- Upper half of the grip that holds a drone's motor pod on its arm tube. Datum: the tube's axis, and the rotor's axis; x runs inward from the rotor.
- Tube: 30 mm across, 1.5 mm wall, ending at x = 52.5.
- Lower half: a cradle on the pod, with its top face 0.5 mm below the tube's axis. It has four M4 threads, 7 mm long, at x = 70 and 80, 19 mm to each side. Screws are M4 × 20, tightened to 1 N·m.
- The pod's wall stands at x = 52, and a cable grommet begins at x = 109.
- The two halves must never touch, or the tube is not gripped.
- Load: 135 N of thrust at the rotor tips the pod and pulls this part onto the tube with about 230 N at its inner end.
- Vibration, water, farm chemicals.
- 1,600 needed yearly.

A half shell with two ears, each for two screws, 1,600 times a year, is a simple two-part die casting in A380. It is painted against the chemicals.

The shell runs from x = 54 to 86. That keeps it off the pod's wall and covers all four screws. It is 3 mm thick over the tube. Its lower face lies 0.5 mm above the axis, so 1 mm stays open to the cradle and the screws' whole pull goes into the tube.

At 1 N·m each M4 screw pulls about 1.25 kN, far more than the 230 N from the rotor. That preload is what the ears must survive. I make them 9.5 mm tall, so that they join the shell over a long flank instead of bending like a thin flange. A 20 mm screw still passes the whole thread in the cradle.

The holes are cored with taper and drilled out to 4.5 mm in a jig, which leaves 1.75 mm of metal toward the tube.

The part in CadQuery (millimetres):

```python
"""Pod clamp. The origin is where the rotor's axis meets the tube's; x runs outward here, so the brief's x = 54 is -54. z points up."""

import math
import cadquery as cq

CLEAR = {3: 3.4, 4: 4.5}
TUBE_D = 30
POD_FILLET = 0.7
CRADLE_D, CRADLE_END = 36, -86
EAR_X = (-80, -70)
EAR_Y = 19
EAR_D = 10
CAP_FROM, CAP_GAP = -54, 0.5
CAP_EAR_T = 9.5  # tall ears lead the screws' pull into the shell


def tan(degrees):
    return math.tan(math.radians(degrees))


def is_ear_joint(edge):
    """Whether an edge is one where an ear meets the round shell, above the parting face."""
    ends = (edge.startPoint(), edge.endPoint())
    on_shell = all(abs(math.hypot(p.y, p.z) - CRADLE_D / 2) < 1e-3 for p in ends)
    middle = edge.Center()
    return on_shell and middle.z > CAP_GAP + 1 and abs(middle.y) > 1


EAR_HOLES = [(x, y) for x in EAR_X for y in (-EAR_Y, EAR_Y)]

# the shell's ends lean in by 2 degrees
height = CRADLE_D / 2
lean = height * tan(2)
envelope = (
    cq.Workplane("XZ")
    .polyline([
        (CRADLE_END, CAP_GAP),
        (CAP_FROM, CAP_GAP),
        (CAP_FROM - lean, CAP_GAP + height),
        (CRADLE_END + lean, CAP_GAP + height),
    ])
    .close()
    .extrude(CRADLE_D, both=True)
)
shell = (
    cq.Workplane("YZ", origin=(CRADLE_END - 1, 0, 0))
    .circle(CRADLE_D / 2)
    .extrude(CAP_FROM - CRADLE_END + 2)
    .intersect(envelope)
)

ear_outline = (
    cq.Sketch()
    .rect(EAR_X[1] - EAR_X[0] + EAR_D, 2 * EAR_Y + EAR_D)
    .vertices()
    .fillet(EAR_D / 2 - 0.5)
)
ears = (
    cq.Workplane("XY", origin=(sum(EAR_X) / 2, 0, CAP_GAP))
    .placeSketch(ear_outline)
    .extrude(CAP_EAR_T, taper=3)
)

tube = cq.Workplane("YZ", origin=(CRADLE_END - 1, 0, 0)).circle(TUBE_D / 2).extrude(40)
screws = (
    cq.Workplane("XY", origin=(0, 0, CAP_GAP))
    .pushPoints(EAR_HOLES)
    .circle(CLEAR[4] / 2)
    .extrude(CAP_EAR_T)
)

cap = (
    shell.union(ears)
    .edges()
    .filter(is_ear_joint)
    .fillet(POD_FILLET)
    .cut(tube)
    .cut(screws)
)

result = cap
```
